- Function: a link beside a robot's forearm that keeps the tool level.
- Centres: 1025 mm apart, equal to the forearm; any error tilts the tool.
- Each end turns on a 30 mm pin with two taper roller bearings 30 × 55 × 17, two seals 40 × 55 × 7 and collars. That stack is 60 mm wide, between a lug and the pin's head or washer.
- Between the bearings' outer rings the bore may be at most 49 mm.
- Load: 12 kN, push or pull, reversing with every move.
- Room: at one end of travel a hub passes with its surface 52 mm from the line between centres.
- Dusty hall; 300 a year.

Push is the critical direction for so long a link. A 36 mm round shank in ductile iron buckles at π²EI/L² = 131 kN, eleven times the load, and passes the hub with 34 mm to spare.

Casting the eyes and shank together avoids welds in a part whose load reverses all day. A sand mould is affordable at 300 a year where forging dies would not be. The shank swells to 50 mm towards the eyes, so the iron flows in well. Where it runs into each eye, a sharp inner corner would be a notch under a load that reverses, so a 3 mm fillet goes all round. That is the most that fits below the eye's machined faces.

Each eye is 76 mm across and 56 mm wide, 2 mm short of the collars on either side, so it never rubs on the lug. About 10 mm of wall surrounds the bearings. The bores are cored, roughed from both sides, and then all seats are finished in one set-up. That fixes both the 1025 mm and the parallelism of the pins.

The model, in FreeCAD:

```python
"""Front tie rod."""

import math

import FreeCAD as App
import Part
from FreeCAD import Vector

FOREARM = 1025
DRAFT = 2
STOCK = 3  # on machined faces
LEAD_IN = 0.8
CUP_PRESS = 0.04  # off the bore of a bearing's cup
EYE_R = 38
TIE_ROD_D = 36
ROOT_R = 3  # fillet where the shank runs into an eye
# pivot bearings: 32006
PIVOT_OUTER = 55
PIVOT_WIDE = 17
PIVOT_LAND = 49
PIVOT_SEAL = 7
PIVOT_HALF = 28
LEAN = math.tan(math.radians(DRAFT))


def rounded(corners):
    """A face through corners (x, y) or (x, y, radius)."""
    points, ends, edges = [Vector(c[0], c[1], 0) for c in corners], [], []
    for k, (p, c) in enumerate(zip(points, corners)):
        if len(c) < 3:
            ends.append((p,))
            continue
        u = (points[k - 1] - p).normalize()
        v = (points[(k + 1) % len(points)] - p).normalize()
        r, half = c[2], u.getAngle(v) / 2
        reach = r / math.tan(half)
        middle = p + (u + v).normalize() * (r / math.sin(half) - r)
        ends.append((p + u * reach, middle, p + v * reach))
    for k, arc in enumerate(ends):
        edges.append(Part.LineSegment(ends[k - 1][-1], arc[0]).toShape())
        if len(arc) > 1:
            edges.append(Part.Arc(*arc).toShape())
    return Part.Face(Part.Wire(edges))


def stack():
    """Half the width of a pivot over its collars."""
    return PIVOT_HALF + 2


def shoulder():
    """Half the distance between a pivot's bearings."""
    return stack() - (PIVOT_SEAL + 3) - PIVOT_WIDE


def hub_seats(x):
    """Both faces and both bearing seats of a pivot's hub, and the land between the seats."""
    seat_r, land_r = (PIVOT_OUTER - CUP_PRESS) / 2, PIVOT_LAND / 2
    top = PIVOT_HALF + 2 * STOCK
    upper = [
        (0, top),
        (EYE_R + 1, top),
        (EYE_R + 1, PIVOT_HALF),
        (seat_r + LEAD_IN, PIVOT_HALF),
        (seat_r, PIVOT_HALF - LEAD_IN),
        (seat_r, shoulder()),
        (land_r, shoulder()),
    ]
    outline = upper + [(r, -z) for r, z in reversed(upper)]
    points = [Vector(r, 0, z) for r, z in outline]
    profile = Part.Face(Part.makePolygon(points + points[:1]))
    return profile.revolve(Vector(0, 0, 0), Vector(0, 0, 1), 360).translated(Vector(x, 0, 0))


def link_skin(length, d):
    half = PIVOT_HALF + STOCK
    # the upper half gets its fillets and is mirrored at the parting
    shank = rounded([
        (20, 0),
        (20, 25),
        (70, 25, 100),
        (130, d / 2, 100),
        (length - 130, d / 2, 100),
        (length - 70, 25, 100),
        (length - 20, 25),
        (length - 20, 0),
    ]).revolve(Vector(0, 0, 0), Vector(1, 0, 0), 180)
    eyes = []
    for x in (0, length):
        eye = Part.makeCone(EYE_R, EYE_R - LEAN * half, half, Vector(x, 0, 0))
        eyes.append(eye.rotated(Vector(x, 0, 0), Vector(0, 0, 1), 90))  # keeps the seam clear of the fillet
    skin = shank.multiFuse(eyes).removeSplitter()
    roots = []
    for x in (EYE_R, length - EYE_R):
        spot = Part.Vertex(x, 0, 25)
        roots.append(min(skin.Edges, key=lambda e: e.distToShape(spot)[0]))
    skin = skin.makeFillet(ROOT_R, roots)
    return skin.fuse(skin.mirror(Vector(0, 0, 0), Vector(0, 0, 1)))


length = FOREARM
d = TIE_ROD_D

part = link_skin(length, d)
for x in (0, length):
    part = part.cut(hub_seats(x))

result = part
Part.show(result)
```
